Behind the domed cap of an underwater propeller there is a flooded hollow where air would lodge and upset the vehicle's trim. Fill it with something that gives lift and keeps its shape at 1.5 MPa. Heights are from the cap's rim. The hollow is half an ellipsoid, 13.3 mm in radius at the rim and 27.4 mm high. The propeller's hub closes it below at 1.5 mm. Up the middle runs an 8 mm boss as far as 12.5 mm, then a tube on to the tip, which widens from 7.8 to 8.2 mm. The filler is glued into the cap before that goes on, and turns with it at up to 4,500 rpm, so it must be round and balanced. Six go into each vehicle: 9,000 a year.

The filler must be lighter than water, stiff at 1.5 MPa and true to its axis. Rigid closed-cell polyurethane of 0.22 g/cm³ crushes only at about 3.5 MPa. It rises in a mould that parts at the foot, which gives it a closed skin and a repeatable shape.

It is a body of revolution, 26 mm across at the foot and 14.8 mm at the tip, 20.3 mm long. Its arc stays 0.2 to 0.5 mm inside the cap, for glue. The foot sits 1.8 mm above the rim, which leaves 0.3 mm to the hub.

The hole is 8.6 mm at the tip and opens by 1° a side to 9.3 mm at the foot, so the core draws out and both boss and tube pass freely. About 7 cm³ of foam lifts 7 x 0.78 = 5.5 g, or 0.05 N.

The part in build123d (millimetres):

```python
"""Spinner foam. The cap's rim lies at z = 20.5, and its tip points to +z."""

import math
from build123d import *

SHELL_DRAFT = 1
CAP_FOAM_HOLE = 8.6
SPINNER_FOAM = [(13, 22.3), (11.4, 33.5), (7.4, 42.6)]


def tan(angle):
    return math.tan(math.radians(angle))


arc = SPINNER_FOAM

(_, foot), _, (_, tip) = arc
with BuildPart() as part:
    with BuildSketch(Plane.XZ):
        with BuildLine():
            ThreePointArc(*arc)
            Polyline(arc[-1], (CAP_FOAM_HOLE / 2, tip), (CAP_FOAM_HOLE / 2 + abs(tip - foot) * tan(SHELL_DRAFT), foot), arc[0])
        make_face()
    revolve(axis=Axis.Z)

result = part.part
```
